A wheel guard on a road robot is bolted to a thin side flange. This part leads its sideways thrust on to the robot's body.

- Datum: road under the axle; x forward, y left, z up, in mm.
- Body wall: outer face at y -114.
- Skirt behind the flange: inner face at y -176.5.
- The guard's M6 bolt comes in along y at x -68, z 324, and must find its thread here.
- The guard's own rib stands across the robot at x -48 to -44.
- A handle bolt lies behind, along x, at y -128, z 328. A 10 mm socket must reach it from ahead.
- Load along y: 370 N inward, from the rib onto the flange; 100 N outward at the M6 bolt, from handling.
- Free height: z 220 to 345; above z 341 the body wall bends outward.
- Outdoors, wet. 200 a year.

The thrust has to cross 62.5 mm from skirt to body. An angle of 3 mm 5052, laser cut and folded once, does this: one leg lies flat on the skirt, the other runs straight to the wall, where it is welded.

The cross leg stands at x -48 to -45, in line with the guard's rib, so an inward push passes almost straight through. An outward pull comes from the bolt, 21.5 mm beside that leg, and bends it. At the hole for the socket 23 of the leg's 39 mm remain, so the stress is 100 x 21.5 / (23 x 3² / 6) = 62 MPa. The sheet as bought yields at about 190, but the hole's middle lies only 14 mm from the weld, whose heat softens 5052 to a yield of some 65 to 90. The leg holds, with little to spare.

The bolt hole takes a pressed-in M6 nut, since nobody can hold a loose one behind the skirt. A 16 mm hole in the cross leg passes the socket to the handle bolt.

The model, in FreeCAD:

```python
"""Fender stay. Carries the rib's thrust from the skirt on to the tub; its large hole passes the key for the rear handle's bolt."""

import math

import FreeCAD as App
import Part
from FreeCAD import Vector

UP = Vector(0, 0, 1)
THIN = 1.5
SHEET = 2
PLATE = 3
STOUT = 4
BEND_R = {THIN: 1.5, SHEET: 2, PLATE: 4, STOUT: 5}
CLINCH = {4: (5.4, 7.9, 2), 5: (6.4, 8.7, 2), 6: (8.7, 11, 4)}  # hole, body, height
TUB_HALF = 114
DECK_HALF = 180
SKIRT_SCREW_Z = 324
HANDLE_Z = 328
REAR_HANDLE = 256
FENDER_REAR = -48
RIB_TAB = (312, 345, -80)
RIB_BOLT = (-68, SKIRT_SCREW_Z)
STAY_Z, STAY_HOLE = (302, 341), 16

STAY_Y = SHEET + THIN - DECK_HALF

front = FENDER_REAR + PLATE
z = STAY_Z[0]
r = BEND_R[PLATE]
R = r + PLATE
centre = Vector(front - R, STAY_Y + R, z)
diagonal = Vector(math.sqrt(0.5), -math.sqrt(0.5), 0)

# The section of the folded sheet
a = Vector(RIB_TAB[2], STAY_Y, z)
b = Vector(centre.x, STAY_Y, z)
c = Vector(front, centre.y, z)
d = Vector(front, -TUB_HALF, z)
e = Vector(front - PLATE, -TUB_HALF, z)
f = Vector(front - PLATE, centre.y, z)
g = Vector(centre.x, STAY_Y + PLATE, z)
h = Vector(RIB_TAB[2], STAY_Y + PLATE, z)
section = Part.Wire([
    Part.LineSegment(a, b).toShape(),
    Part.Arc(b, centre + diagonal * R, c).toShape(),
    Part.LineSegment(c, d).toShape(),
    Part.LineSegment(d, e).toShape(),
    Part.LineSegment(e, f).toShape(),
    Part.Arc(f, centre + diagonal * r, g).toShape(),
    Part.LineSegment(g, h).toShape(),
    Part.LineSegment(h, a).toShape(),
])
piece = Part.Face(section).extrude(UP * (STAY_Z[1] - STAY_Z[0]))

rib_hole = Part.makeCylinder(CLINCH[6][0] / 2, 8, Vector(RIB_BOLT[0], STAY_Y - 4, RIB_BOLT[1]), Vector(0, 1, 0))
key_hole = Part.makeCylinder(STAY_HOLE / 2, 8, Vector(front - 4, -REAR_HANDLE / 2, HANDLE_Z), Vector(1, 0, 0))
piece = piece.cut(rib_hole).cut(key_hole)

result = piece
Part.show(result)
```
